A clear side hatch slides straight up on the inside of a sheet-metal wall. We need the guide that holds one of its upright edges; two go on each machine, so 300 a year.

Heights count from the opening's lower edge, and depth from the wall's inner face. The pane is 4 mm thick and lies against the wall, overlapping the opening by 10 mm at the side. Closed, it starts at -10 mm; fully raised, its top is at 608 mm.

Four M3 studs stand 16 mm out of the wall, in a line 17 mm outside the opening's edge, at heights of 1, 201, 401 and 601 mm. Their nuts are 2.4 mm high.

The guide must not narrow the opening. The hatch weighs about 6 N, is moved by hand and is wiped with ethanol.

Only a light pane runs here, so a plain plastic section will do. I saw it from rebated PVC profile and drill four 3.4 mm holes for the studs.

The pane's edge is 7 mm from the stud line. The rebate's shoulder stands at 6.3 mm, which leaves 0.7 mm of side play. The groove is 4.8 mm deep for the 4 mm pane. The lip reaches 15 mm from the stud line, so it covers 8 mm of pane and stops 2 mm short of the opening.

At 11.5 mm thick, the guide leaves 4.5 mm of stud for the nut.

The pane sweeps 618 mm from its lowest to its highest point. A length of 650 mm covers that, with 14 mm spare below and 18 mm above. The holes are symmetrical about the middle, so the same piece turned end for end serves the other side.

The model, in FreeCAD:

```python
"""Hatch guide.

x = 0 is the wall's inner face, and y = 0 the stud line, with the opening on the +y side.
z = 0 is the guide's middle, 301 mm above the opening's lower edge.
"""

import FreeCAD as App
import Part
from FreeCAD import Vector

PANE = 4
GUIDE_L = 650
GUIDE_T = 11.5
GUIDE_STUDS = (-300, -100, 100, 300)
REBATE = PANE + 0.8
X = Vector(1, 0, 0)
CLEARANCE = {2.9: 3.4, 3: 3.4, 4: 4.5, 5: 5.5, 6: 6.6}

GUIDE_SECTION = [(0, -7), (GUIDE_T, -7), (GUIDE_T, 15), (REBATE, 15), (REBATE, 6.3), (0, 6.3)]

points = [Vector(x, y, -GUIDE_L / 2) for x, y in GUIDE_SECTION]
section = Part.Face(Part.makePolygon(points + points[:1]))
guide = section.extrude(Vector(0, 0, GUIDE_L))

bores = [Part.makeCylinder(CLEARANCE[3] / 2, GUIDE_T, Vector(0, 0, z), X) for z in GUIDE_STUDS]

result = guide.cut(bores)
Part.show(result)
```
